An outdoor safety switch is thrown by one hand, perhaps wet or gloved, and its steel lever needs a comfortable end. The lever ends in a flat tang 14.5 mm wide, 2.5 mm thick and 20 mm long, with barbs 15.1 mm across, standing on a shoulder 20 mm wide; a lid swings past 9.8 mm from the tang's middle plane. Someone may haul with 100 N, and because the tang leans 33° from the line to the pivot, that is 84 N across the tang and 54 N along it, which can pull the grip off; make 60,000 a year without any separate fastener.

The grip has to stay on a plain steel tang against a 54 N pull and keep clear of the lid. I mould it in black, UV-stabilised PP, which is cheap and lets the barbs bite without cracking it; plain PP would turn brittle in the sun.

- **Outside:** it is 30 mm long and 13 mm thick, which leaves 3.3 mm to the lid. It widens from 19 mm at the mouth to about 25 mm, so a pulling hand doesn't slip off. Shallow dimples on both faces seat the thumb.
- **Socket:** it is 2.4 mm thick for the 2.5 mm tang. Three cores leave two 2 mm ribs on each face, and these do the pinching, so little plastic has to yield during pressing. The barbs bite about 0.2 mm into each side, and a bevelled mouth guides the tang in.
- **Strength:** the outer cores leave up to 0.15 mm beside the tang's edges, so the barbs take the 84 N first. The hand pulls about 15 mm from the mouth and the barbs stand 5 and 12 mm from it, so the outer one carries 84 x 10 / 7 = 120 N on about 1.5 x 2.5 = 3.8 mm², or 32 N/mm². That is about PP's yield, so it sinks in by up to 0.05 mm, until some 6 mm of the tang's edge bears too: 120 / (6 x 2.5) = 8 N/mm², which PP carries. The grip may settle slightly at the first hard pull.
- **Pull-off:** the same barbs must hold the 54 N. Their four steps bite about 4 x 0.2 x 2.5 = 2 mm², so they press on the PP with 54 / 2 = 27 N/mm². That is just under its yield when cool, and friction helps, but PP is much softer in hot sun, so the hold isn't proven yet. Pull the first mouldings off their tangs at 60 °C; if any lets go below 54 N, the lever needs wider barbs.
- **Moulding:** the parting is in the middle plane with 3° draft each way, and a side core forms the socket.

The model, in CadQuery:

```python
"""Grip."""

import math

import cadquery as cq

LEVER_T = 2.5
TANG_W = 14.5
TANG_L = 20
GRIP_H = 30
GRIP_T = 13
BAR_DRAFT = 0.5
MOUTH = 1  # the socket's tools start this far below the grip


def grip_socket():
    """Leaves ribs that are tight on the lever's tang"""
    mouth = cq.Workplane("ZX", origin=(0, -MOUTH, 0))
    tang = mouth.rect(LEVER_T - 0.1, TANG_W).extrude(TANG_L + 1 + MOUTH)
    lead_in = (
        mouth.rect(LEVER_T + 2 + 2 * MOUTH, TANG_W + 1 + 2 * MOUTH)
        .workplane(offset=MOUTH + 1.2)
        .rect(LEVER_T + 2 - 2 * 1.2, TANG_W + 1 - 2 * 1.2)
        .loft(ruled=True)
    )
    bar_l = GRIP_H - 3.5
    slope = math.tan(math.radians(BAR_DRAFT))
    bar = (
        mouth.rect(GRIP_T - 5 + 2 * MOUTH * slope, 3.6 + 2 * MOUTH * slope)
        .workplane(offset=MOUTH + bar_l)
        .rect(GRIP_T - 5 - 2 * bar_l * slope, 3.6 - 2 * bar_l * slope)
        .loft(ruled=True)
    )
    socket = tang.union(lead_in)
    for x in (-5.6, 0, 5.6):
        socket = socket.union(bar.translate((x, 0, 0)))
    return socket


outline = (
    cq.Sketch()
    .segment((-9.5, 0), (9.5, 0))
    .arc((9.5, 0), (12.2, 16), (12, GRIP_H - 1.5))
    .arc((12, GRIP_H - 1.5), (0, GRIP_H), (-12, GRIP_H - 1.5))
    .arc((-12, GRIP_H - 1.5), (-12.2, 16), (-9.5, 0))
    .assemble()
    .vertices()
    .fillet(1.8)
    .reset()
)

# thumb dimples
dimples = (
    cq.Workplane("XZ", origin=(0, 12, 0))
    .pushPoints([(0, GRIP_T / 2 + 15.5), (0, -GRIP_T / 2 - 15.5)])
    .sphere(16)
)

grip = (
    cq.Workplane()
    .placeSketch(outline)
    .extrude(GRIP_T / 2, taper=3)
    .faces(">Z")
    .edges()
    .fillet(1)
    .mirror("XY", union=True)
    .cut(dimples)
    .cut(grip_socket())
)

result = grip
```
